This part closes the foot of a robot leg's gear housing and hangs the leg on its pivot pin.

Datum: the pin's axis (x), with z up the leg.
- Pin: 9 mm. Spacers leave 12 mm between them.
- The pin crosses a pocket 20 mm wide from z = -11 to 6, and 26 mm wide above. The leg swings in it, 16 degrees toward +y and 10 toward -y.
- Bracket cheeks stand beyond y = ±25, up to z = 17.5.
- Housing: 47 mm round, face at z = 30, with a 36 H7 bore upward, in line with the seat of the screw's upper bearing. On the -y side the housing's worm drum reaches down to z = 22.5, cut away to 48 mm round about the flange. Four M3 threads lie on a 41.5 mm circle at 45 degrees, and a 3 mm dowel on that circle at +x.
- Bearing 10 x 30 x 9, from z = 35 to 44, on a 0.5 mm shim. Below it a nut 19 mm across and a screw end turn, down to z = 29.
- Push 1,000 N, through the bearing's outer ring; pull under 100 N.

Caps must interchange. Thirty a year.

The push goes from bearing to pin through this one piece, so the M3 screws are spared it. The bearing's shoulder carries 1,000 N on 216 mm², about 5 MPa. The eye bears on the pin with 1,000 / (9 x 12) = 9 MPa. Aluminium 7075-T6 is ample and keeps the leg light.

The 35.98 mm pilot, the flange face and the 30 mm bearing seat are turned in one chucking, which keeps the bearing true to the housing. Eye and dowel hole are reamed in one jig, so any cap fits any housing.

The lug is 15.5 mm round, milled to 12 mm at the eye, and widens to 26 mm under the flange. The floor at z = 28.5 clears the screw's end by 0.5 mm.

The full swing sets the lug's thickness: at 16 degrees toward +y the pocket's edge at y = 10, z = 6 lies 10 cos 16° - 6 sin 16° = 7.96 mm from the lug's axis. A lug 16 mm round would foul it by 0.04 mm, and touch from 15.7 degrees; 15.5 mm clears it by 0.2 mm. This leaves 0.4 mm beside the bore at the eye's milled faces, and the pin still bears on the full 9 x 12 mm.

A 4.5 mm bevel on the flange's +y edge raises the clearance over the cheek from 0.2 to 1.3 mm at 16 degrees.

CAD program (CadQuery, mm):

```python
"""Lug cap. Its pilot lines the lower bearing up with the upper one, and its dowel clocks the eye: any cap fits any housing."""

import cadquery as cq

CLEAR = {3: 3.4, 4: 4.5, 5: 5.5, 6: 6.6, 8: 9, 10: 11, 12: 13.5}
LEAD_IN = 0.5  # chamfer at seats, spigots and shaft ends
B609 = (9, 24, 7)
B6200 = (10, 30, 9)
SHIM_T = 0.5  # DIN 988 shims, picked in steps of 0.05 to leave each pair of bearings lightly preloaded
LUG_D, LUG_T, LUG_END = 15.5, 12, 8  # 16 round would foul the pocket's edge at full swing
LUG_NECK, LUG_FLARE = 26, (17, 21)  # between these heights the lug widens to its neck
HOUSING_D = 47
HOUSING_Z0 = 30
WORM_Z = 52
LUG_CAP_T, LUG_CAP_BEVEL = 5, 4.5  # the cap's flange, and the bevel on the side away from the drum
LUG_CAP_PILOT, LUG_CAP_PLAY, LUG_CAP_FLOOR, BEARING_SHOULDER = 36, 0.02, 28.5, 25  # H7/g6, bored in line with the upper bearing's seat
LUG_CAP_PCD = 41.5
LUG_CAP_DOWEL = 3
WHEEL_L = 16
Z_LOWER = WORM_Z - WHEEL_L / 2 - B6200[2]
Z_SHIM = Z_LOWER - SHIM_T

C = LEAD_IN
LUG_CAP = [(0, -LUG_END), (LUG_D, -LUG_END, 2), (LUG_D, LUG_FLARE[0]), (LUG_NECK, LUG_FLARE[1]),
           (LUG_NECK, HOUSING_Z0 - LUG_CAP_T), (HOUSING_D, HOUSING_Z0 - LUG_CAP_T, C), (HOUSING_D, HOUSING_Z0), (LUG_CAP_PILOT - LUG_CAP_PLAY, HOUSING_Z0),
           (LUG_CAP_PILOT - LUG_CAP_PLAY, Z_LOWER + B6200[2], 1), (B6200[1], Z_LOWER + B6200[2], C), (B6200[1], Z_SHIM),
           (BEARING_SHOULDER, Z_SHIM), (BEARING_SHOULDER, LUG_CAP_FLOOR), (0, LUG_CAP_FLOOR)]


def corners(profile):
    """A half section as (radius, z), with its chamfers cut."""
    plain, out = [cq.Vector(p[0] / 2, p[1]) for p in profile], []
    for k, (p, here) in enumerate(zip(profile, plain)):
        sides = (plain[k - 1], plain[(k + 1) % len(plain)])
        out += [here + (q - here).normalized() * p[2] for q in sides] if len(p) > 2 else [here]
    return [(p.x, p.y) for p in out]


cheeks = (
    cq.Workplane("XY")
    .pushPoints([(side * (LUG_T + LUG_D) / 2, 0) for side in (1, -1)])
    .box(LUG_D, LUG_D, 2 * LUG_END)
)
eye = cq.Workplane("YZ").circle(B609[0] / 2).extrude(HOUSING_D, both=True)
bevel = (
    cq.Workplane("YZ")
    .center(HOUSING_D / 2, HOUSING_Z0 - LUG_CAP_T)
    .polygon(4, 2 * LUG_CAP_BEVEL)
    .extrude(HOUSING_D, both=True)
)

cap = (
    cq.Workplane("XZ")
    .polyline(corners(LUG_CAP))
    .close()
    .revolve(360, (0, 0, 0), (0, 1, 0))
    .cut(cheeks)
    .cut(eye)
    .cut(bevel)
    .copyWorkplane(cq.Workplane("XY", origin=(0, 0, HOUSING_Z0)))
    .polarArray(LUG_CAP_PCD / 2, 45, 360, 4)
    .hole(CLEAR[3])
    .pushPoints([(LUG_CAP_PCD / 2, 0)])
    .hole(LUG_CAP_DOWEL)
)

result = cap
```
